The sheet-metal fronts of a benchtop deposition machine need a firm hold along their lower edge, where the cabinet has only a 3 mm floor plate. Measured from the middle of each front and from the plate's top, the 2 mm front has a 5.5 mm hole for an M4 screw 127 mm to each side and 6 mm up, and its back lies against the plate's front edge; at least 150 mm is free to each side, and one of the two fronts begins to bend back over the part 12.08 mm up. It carries only the pull of the screws and an operator's push, stands on the steel plate of a welded frame, and is needed 20 times a year.

Two M4 threads must stand behind each front, in a strip little more than 12 mm high. I saw 12 mm square bar of S235, which welds to the floor plate and takes powder coat. Its front face lies flush with the plate's edge, so the sheet rests flat on both.

Solid bar gives the thread its depth: an M4 × 8 screw through 2 mm of sheet engages over 6 mm. The 2 mm wall of a tube would hold fewer than three turns. The holes go right through, so the tap can run out.

A length of 298 mm leaves 1 mm at the tighter end. The threads need no fine position after welding, because the front's 5.5 mm holes leave an M4 screw 0.75 mm of play all round.

The part in CadQuery (millimetres):

```python
"""Sill. The origin is the bar's middle, 6 mm above the floor plate's top and 6 mm behind its front edge."""

import cadquery as cq

SILL = 12
SILL_L = 298
SILL_HOLE = 127

result = (
    cq.Workplane("XY")
    .box(SILL_L, SILL, SILL)
    .faces(">Y")
    .workplane(origin=(0, 0, 0))
    .pushPoints([(-SILL_HOLE, 0), (SILL_HOLE, 0)])
    .hole(4)
)
```
